This is the front half of the case of a rack power strip, and it carries the outlets and the inlet. Datum: centre of the outer front face, x along the bar.

- Five outlet modules at x = -162, -60, 42, 144 and 246. Each has a 76 x 35.5 mm flange and catches 1.45 mm behind it. Its ribs span 74.08 x 33.68 mm and want about 0.1 mm of squeeze a side.
- A snap-in inlet at x = -274, for a 20 x 27.5 mm cut-out in a 1.2 mm panel, bare behind its catches.
- An M4 earth stud for a 4 mm hole at x = -245.
- A back cover, 607 x 41 mm outside, nests inside, flush at 44 mm depth. Its M3 threads lie 34 mm deep: at x = -267, 0 and 267 on both sides, and mid-width in both ends. Accessory threads lie 28 mm deep at x = ±287.

Three plugs pulled together put 150 N on one opening. The rack leaves 50 mm of width. Dry rooms; 20,000 a year.

The inlet wants a 1.2 mm panel, so the whole part is 1.2 mm DC01 steel, folded into a pan of 610 x 44 x 44 mm. That leaves 0.3 mm round the cover for two coats of powder. At 20,000 a year a progressive die pays: it pierces, countersinks and blanks the sheet before folding.

The module windows are 74.0 x 33.6 mm bare. With 0.06 mm of powder on each edge, the ribs are squeezed 0.1 mm a side. The windows leave 28 mm of steel between them and 3 mm of flat beside the bends, so folding does not distort their edges.

The eight cover screws sit in 5.5 mm countersinks, 0.85 mm deep in the 1.2 mm sheet, so nothing adds to the 44 mm width. The accessory holes are plain, 4.5 mm. The inside bend radius is 1 mm, and the sides overlap the ends with a 0.2 mm gap at each corner. Powder is masked at the earth stud and behind the inlet's catches.

The model, in CadQuery:

```python
"""Chassis."""

import cadquery as cq

LENGTH, WIDTH, DEPTH = 610, 44, 44
SHEET, BEND_R, CORNER_GAP = 1.2, 1, 0.2
M4 = 4
SCREW_XS, SCREW_BACK = (-267, 0, 267), 10
SINK_D = 5.5
SINK_HOLE = 3.8
SIDE_HOLE_XS, SIDE_HOLE_BACK, SIDE_HOLE_D = (-287, 287), 16, 4.5
FRONT_STUD_X = -245
WELL = (22.5, 30.5, 7, 4)  # an outlet's recess, to IEC 60320 sheet F: takes the shroud of a C14 plug
MODULES, MODULE_PITCH, FIRST_MODULE_X, OUTLET_PITCH = 5, 102, -162, 24
CORNER_R = 1
SHELL = 1.3
END_PLAY, SIDE_PLAY = 0.45, 0.25  # in the window: room for powder and for the nylon's swelling
MODULE_XS = [FIRST_MODULE_X + i * MODULE_PITCH for i in range(MODULES)]
BODY_L, BODY_W = 2 * OUTLET_PITCH + WELL[0] + 2 * SHELL, WELL[1] + 2 * SHELL
WINDOW_L, WINDOW_W = BODY_L + 2 * END_PLAY, BODY_W + 2 * SIDE_PLAY
INLET_X = -274
INLET_CUT = (20, 27.5)


def channel(plane, width, height, thickness, radius):
    """Section of a folded U that stands on the x axis."""
    x, bend = width / 2, radius + thickness
    return (
        cq.Workplane(plane)
        .moveTo(-x, height)
        .lineTo(-x, bend)
        .tangentArcPoint((bend - x, 0), relative=False)
        .lineTo(x - bend, 0)
        .tangentArcPoint((x, bend), relative=False)
        .lineTo(x, height)
        .lineTo(x - thickness, height)
        .lineTo(x - thickness, bend)
        .tangentArcPoint((x - bend, thickness), relative=False)
        .lineTo(bend - x, thickness)
        .tangentArcPoint((thickness - x, bend), relative=False)
        .lineTo(thickness - x, height)
        .close()
    )


def pan(length, width, depth, end_depth):
    """A folded pan, open to +z, whose sides overlap its ends."""
    bend = SHEET + BEND_R
    sides = (
        cq.Workplane("XY", origin=(0, 0, bend))
        .rarray(1, width - SHEET, 1, 2)
        .rect(length, SHEET)
        .extrude(depth - bend)
    )
    ends = (
        cq.Workplane("XY", origin=(0, 0, bend))
        .rarray(length - SHEET, 1, 2, 1)
        .rect(SHEET, width - 2 * (SHEET + CORNER_GAP))
        .extrude(end_depth - bend)
    )
    return (
        channel("YZ", width, depth, SHEET, BEND_R)
        .extrude(length / 2 - bend, both=True)
        .union(channel("XZ", length, end_depth, SHEET, BEND_R).extrude(width / 2 - bend, both=True))
        .union(sides)
        .union(ends)
    )


def side_plane(side, z):
    """Workplane on one side of the chassis, facing out."""
    return cq.Workplane(cq.Plane(origin=(0, side * WIDTH / 2, z), xDir=(1, 0, 0), normal=(0, side, 0)))


def end_plane(side, z):
    """Workplane on one end of the chassis, facing out."""
    return cq.Workplane(cq.Plane(origin=(side * LENGTH / 2, 0, z), xDir=(0, 1, 0), normal=(side, 0, 0)))


windows = (
    cq.Workplane("XY")
    .pushPoints([(x, 0) for x in MODULE_XS])
    .rect(WINDOW_L, WINDOW_W)
    .extrude(SHEET)
    .edges("|Z")
    .fillet(CORNER_R)
)
inlet = cq.Workplane("XY").center(INLET_X, 0).rect(*INLET_CUT).extrude(SHEET).edges("|Z").fillet(CORNER_R)
stud = cq.Workplane("XY").center(FRONT_STUD_X, 0).circle(M4 / 2).extrude(SHEET)

chassis = pan(LENGTH, WIDTH, DEPTH, DEPTH).cut(windows).cut(inlet).cut(stud)

for side in (-1, 1):
    chassis = (
        chassis.copyWorkplane(side_plane(side, DEPTH - SCREW_BACK))
        .pushPoints([(x, 0) for x in SCREW_XS])
        .cskHole(SINK_HOLE, SINK_D, 90, SHEET)
        .copyWorkplane(end_plane(side, DEPTH - SCREW_BACK))
        .pushPoints([(0, 0)])
        .cskHole(SINK_HOLE, SINK_D, 90, SHEET)
        .copyWorkplane(side_plane(side, DEPTH - SIDE_HOLE_BACK))
        .pushPoints([(x, 0) for x in SIDE_HOLE_XS])
        .hole(SIDE_HOLE_D, SHEET)
    )

result = chassis
```
